- Closes the inner side of a wheel housing on a rolling breaker truck and carries the inner ends of two 16 mm wheel pins.
- Lengths run rearward from the front pin, heights from the floor. Pins: 0 and 443 mm, height 63.
- The outer skirt has inward flanges along its top and ends, none below. Their inner faces lie at −74 and 522 mm and at height 162. A 45° bevel runs from (−74, 97) to (−9, 162). Its lower edge is at 27.
- Two cross members butt against the inner face: 16 to 152 mm at heights 28 to 136, and 323 to 425 mm at heights 40 to 90. An upright stands against it above the front one.
- Between the cross members' ends and the wheel hubs there are 5.4 mm.
- The breaker weighs 185 kg, and plugging in its contacts presses it down with another 100 kg. On an uneven floor two wheels may carry all this: 1.4 kN each, half of it on this part.
- Indoors; 300 a year.

The part has to hold two pins and tie two cross members to the skirt within 5.4 mm of width. One flat plate does this, laser-cut from 4.76 mm mild steel S235, welded in and powder-coated. It leaves 0.6 mm beside the wheel hubs.

The outline follows the inside of the skirt's flanges, bevel included, so the plate can be welded along them and makes the skirt a housing that is open only below. Its height of 134.5 mm also covers the full ends of both cross members. Its ends, top and bevel are set in from the flanges by 0.5 mm each, as a skirt folded 0.5 mm too tight won't take a plate without a gap; the weld bridges that.

The pin holes are 16.2 mm, cut with the outline, so their 443 mm spacing needs no separate setting-up. A pin presses with 700 N on 16 × 4.76 mm, about 9 MPa. If half the breaker's weight and half the push of plugging in hung midway between the wheels, bending would be 1400 N × 443/4 = 155 N m. On a section of 4.76 × 134.5²/6 mm³ that is 11 MPa.

The model, in FreeCAD:

```python
"""Side rail, lying on XY: x runs rearward, with the front pin at -20, and y is the height from the floor."""

import FreeCAD as App
import Part
from FreeCAD import Vector
from math import pi, tan


def grid(xs, ys):
    return [(x, y) for x in xs for y in ys]


T3 = 3.04
T5 = 4.76
SLIP = 0.2  # onto a hole that a bar slides through or is welded into
SKIRT_Y, SKIRT_Z = (-97, 505), (27, 165)
SKIRT_NOSE = 67  # the bevel at its front
SKIRT_GAP = 0.5  # to the skirt's flanges, should they be folded too tight; the weld bridges it
WHEEL_D = 126
WHEEL_YS = (-20, 423)
AXLES = grid(WHEEL_YS, [WHEEL_D / 2])
AXLE_D = 16


def prism(points, z0, z1):
    """Extrudes corners (x, y) from z0 to z1."""
    corners = [Vector(x, y, z0) for x, y in points]
    face = Part.Face(Part.makePolygon(corners + corners[:1]))
    return face.extrude(Vector(0, 0, z1 - z0))


def holes(places, d, z0, z1):
    return [Part.makeCylinder(d / 2, z1 - z0, Vector(x, y, z0)) for x, y in places]


def skirt_corners(inset=0):
    (y0, y1), (z0, z1), slant = SKIRT_Y, SKIRT_Z, inset * tan(pi / 8)
    return [
        (y0 + inset, z0),
        (y1 - inset, z0),
        (y1 - inset, z1 - inset),
        (y0 + SKIRT_NOSE + slant, z1 - inset),
        (y0 + inset, z1 - SKIRT_NOSE - slant),
    ]


part = prism(skirt_corners(T3 + SKIRT_GAP), 0, T5)
part = part.cut(holes(AXLES, AXLE_D + SLIP, -1, T5 + 1))

result = part
Part.show(result)
```
